Please close off the gap under the glue melter, at the front and both sides, so that the casters' swivel heads are out of sight and shoes don't catch the base's edge. The back stays open.

The base is a 12 mm steel plate, 390 mm wide and 465 mm deep, with 35 mm round front corners. Its underside is 93 mm above the floor, and the cabinet's wall continues the same outline above it. The swivel heads are 52 mm across and hang 14 mm below the plate, with their axes 150 mm to each side of its middle, and 64 and 400 mm from its front. The wheels must turn freely all round and will pass beneath your part: their tops are at 75 mm, and the rear pair's brake pedals reach 82 mm. Expect kicks and wet mops. 60 a year.

A band wrapped round the base plate's edge does this with one piece. It is 2 mm DC01, laser cut, with its two front corners rolled to 35 mm inside so that it lies against the plate and can be welded there.

It is 20 mm high. The top is level with the plate's upper face, and the lower edge hangs 8 mm below its underside. That edge, 85 mm above the floor, clears the wheels by 10 mm and the rear brake pedals by 3 mm. An edge 3 mm lower would hide more of the swivel heads, but it would be exactly level with the pedals. That would leave them no gap when turned sideways, and paint or a slightly low weld would make them rub. The band covers 8 of the heads' 14 mm. The other 6 mm stay out of sight from nearby, since the heads lie at least 197 - 150 - 26 = 21 mm in from the band's outer face: an eye 1600 mm above the floor sees them only from beyond (1600 - 85) x 21 / 6 = 5300 mm. The pedals must also be tried on the first machine, and the edge trimmed there if needed.

The lower edge rises by 7 mm along the middle of the front and sides, stopping 1 mm short of the plate's underside. Edges are brushed before powder coating, since shoes and mops meet them and sharp edges hold paint badly.

The model, in build123d:

```python
"""Plinth."""

from collections import defaultdict
from build123d import *

Z = Vector(0, 0, 1)
CUT = Mode.SUBTRACT
SHEET_BREAK = 0.3


def outline_of(points):
    """A face within points (u, v); (u, v, radius) is a rounded corner."""
    with BuildSketch() as outline:
        Polygon(*[p[:2] for p in points], align=None)
        for u, v, radius in [p for p in points if len(p) == 3]:
            fillet(outline.vertices().sort_by_distance((u, v, 0))[0], radius)
    return outline.sketch


def prism(plane, points, length, mode=Mode.ADD):
    extrude(plane * outline_of(points), length, dir=plane.z_dir, mode=mode)


def folded(plane, line, t, length):
    """Sheet of thickness t along a middle line of (u, v); (u, v, inside radius) is a bend."""
    sides = []
    for side in (1, -1):
        for k, point in list(enumerate(line))[::side]:
            here = Vector(point[:2])
            before = (here - Vector(line[k - 1][:2])).normalized() if k else None
            after = (Vector(line[k + 1][:2]) - here).normalized() if k < len(line) - 1 else before
            before = after if before is None else before
            spot = here + Z.cross(before + after) * (side * t / 2 / (1 + before.dot(after)))
            inside = before.cross(after).Z * side > 0
            sides.append((spot.X, spot.Y, *[r if inside else r + t for r in point[2:]]))
    prism(plane, sides, length)


def break_edges(part, spot, size=SHEET_BREAK):
    """Chamfers the cut edges of that side of a sheet on which spot lies, round all its bends. Round holes stay square."""
    faces_at = defaultdict(list)
    for face in part.faces():
        for edge in face.edges():
            faces_at[edge].append(face)
    side, edges = [min(part.faces(), key=lambda f: f.distance_to(spot))], []
    for face in side:
        for wire in [face.outer_wire(), *[w for w in face.inner_wires() if len(w.edges()) > 1]]:
            for edge in wire.edges():
                other = next(f for f in faces_at[edge] if f != face)
                if face.normal_at(edge @ 0.5).get_angle(other.normal_at(edge @ 0.5)) > 45:
                    edges.append(edge)
                elif other not in side:
                    side.append(other)
    chamfer(edges, size)


def across(x):
    """The plane at x in which u is y and v is z."""
    return Plane.YZ.offset(x)


def upright(y):
    """The plane at y in which u is x and v is z; its normal points to the front."""
    return Plane.XZ.offset(-y)


def flat(z, x=0, y=0):
    return Plane((x, y, z))


CABINET_W = 390
CABINET_D = 465
CABINET_R = 35
CABINET_T = 2
BASE_Z, BASE_T, PLINTH_Z, PLINTH_ARCH = 93, 12, 85, 7  # the rear casters' brake pedals reach 82
FLOOR_Z = BASE_Z + BASE_T
SIDE_X = (CABINET_W - CABINET_T) / 2  # middle of the side walls
PLINTH_LINE = [(-SIDE_X - CABINET_T, CABINET_D), (-SIDE_X - CABINET_T, -CABINET_T / 2, CABINET_R), (SIDE_X + CABINET_T, -CABINET_T / 2, CABINET_R), (SIDE_X + CABINET_T, CABINET_D)]
FRONT_ARCH, SIDE_ARCH = (-110, 110), (110, 360)


def arch(span):
    return [(span[0], PLINTH_Z), (span[0] + 30, PLINTH_Z + PLINTH_ARCH, 40), (span[1] - 30, PLINTH_Z + PLINTH_ARCH, 40), (span[1], PLINTH_Z)]


brushed = True

with BuildPart() as plinth:
    folded(flat(PLINTH_Z), PLINTH_LINE, CABINET_T, FLOOR_Z - PLINTH_Z)
    prism(upright(0), arch(FRONT_ARCH), CABINET_T, CUT)
    prism(across(-CABINET_W), arch(SIDE_ARCH), 2 * CABINET_W, CUT)
    if brushed:
        for y in (0, -CABINET_T):
            break_edges(plinth.part, (0, y, FLOOR_Z - 1))

result = plinth.part
```
